- Carries one swivel castor at the end of a floor rail on a pushed chair.
- Datum: the rail's end face, and the floor.
- Rail end: an upright channel 70.18 mm wide, its underside 22.6 mm above the floor, its walls up to 63 mm at the front end and 57 mm at the rear. One part should suit both.
- Castor: M10 stem, 15 mm long, with a nut 8.4 mm high. Its top seats 70 mm above the floor. Wheel and brake pedal sweep a radius of 47.3 mm about the stem and must turn all the way round.
- Load: up to 75 kg at the wheel, which touches the floor 18 mm off the stem's axis.
- Splashed tiles.
- Yearly need: 80.

One bent plate does two jobs: the upright leg closes the rail's end and is welded to it, and the top leg holds the castor. At 80 a year, a laser-cut blank with a single bend needs no tooling.

The stem hole lies 55 mm from the rail's end, which is 48.65 mm from the upright leg's face. The pedal's 47.3 mm sweep therefore clears by about 1.3 mm. The plate is 6.35 mm S235. It leaves 8.65 mm of stem for the 8.4 mm nut. With the wheel trailing outward, bending in the upright leg is 736 N × 69.8 mm / 472 mm³ = 109 MPa, under half of yield.

The ear is as wide as the rail and keeps that width for 32 mm from the upright leg, so that it lies fully over the brake's die. Then it tapers to a blunt end with 17 mm corner radii. The hole is 10.5 mm. Paint goes on after welding.

The part in CadQuery (millimetres):

```python
"""Castor ear.

x runs outward from the upright leg's face toward the castor, so the rail's end is at x = -6.35; z = 0 is the castor's seat, 70 above the floor.
"""

import cadquery as cq

PLATE = 6.35  # thickness of the stock plate
PLATE_BEND = 8
ARM_T = 3.42
UPPER_W = 40
LOWER_IN = UPPER_W + 1
LOWER_W = LOWER_IN + 2 * ARM_T
PIN_BUSH_WALL = 1
FOLD_PLAY = 0.4
CHEEK_IN = LOWER_W / 2 + PIN_BUSH_WALL + FOLD_PLAY
RAIL_T = 3.42
RAIL_IN = 2 * (CHEEK_IN + PLATE)
RAIL_W = RAIL_IN + 2 * RAIL_T
RAIL_FLOOR = 26
CASTOR_H = 70
EAR_W, EAR_REACH, EAR_R, EAR_HOLE = RAIL_W, 55, 17, 10.5


def bent_plate(top, reach, drop, width):
    """A plate whose top leg lies on z = 0 and whose other leg hangs down with its inner face at x = 0; top is the top leg's outline."""
    plate = (
        cq.Workplane("XZ")
        .polyline([(0, -drop), (0, 0), (reach, 0), (reach, PLATE), (-PLATE, PLATE), (-PLATE, -drop)])
        .close()
        .extrude(width / 2, both=True)
        .edges(cq.selectors.NearestToPointSelector((0, 0, 0)))
        .fillet(PLATE_BEND)
        .edges(cq.selectors.NearestToPointSelector((-PLATE, 0, PLATE)))
        .fillet(PLATE_BEND + PLATE)
    )
    blank = cq.Workplane("XY", origin=(0, 0, -drop)).placeSketch(top).extrude(drop + PLATE)
    return plate.intersect(blank)


EAR_DROP = CASTOR_H - RAIL_FLOOR + RAIL_T
EAR_STEM = EAR_REACH - PLATE
EAR_SHOULDER = PLATE_BEND + 24  # the ear keeps its width over the brake's die


def ear_outline():
    return (
        cq.Sketch()
        .polygon([
            (-PLATE, -EAR_W / 2),
            (EAR_SHOULDER, -EAR_W / 2),
            (EAR_STEM + EAR_R, -EAR_R),
            (EAR_STEM + EAR_R, EAR_R),
            (EAR_SHOULDER, EAR_W / 2),
            (-PLATE, EAR_W / 2),
            (-PLATE, -EAR_W / 2),
        ])
        .vertices(">X")
        .fillet(EAR_R)
        .reset()
    )


ear = (
    bent_plate(ear_outline(), EAR_STEM + EAR_R, EAR_DROP, EAR_W)
    .copyWorkplane(cq.Workplane("XY", origin=(0, 0, PLATE)))
    .pushPoints([(EAR_STEM, 0)])
    .hole(EAR_HOLE)
)

result = ear
```
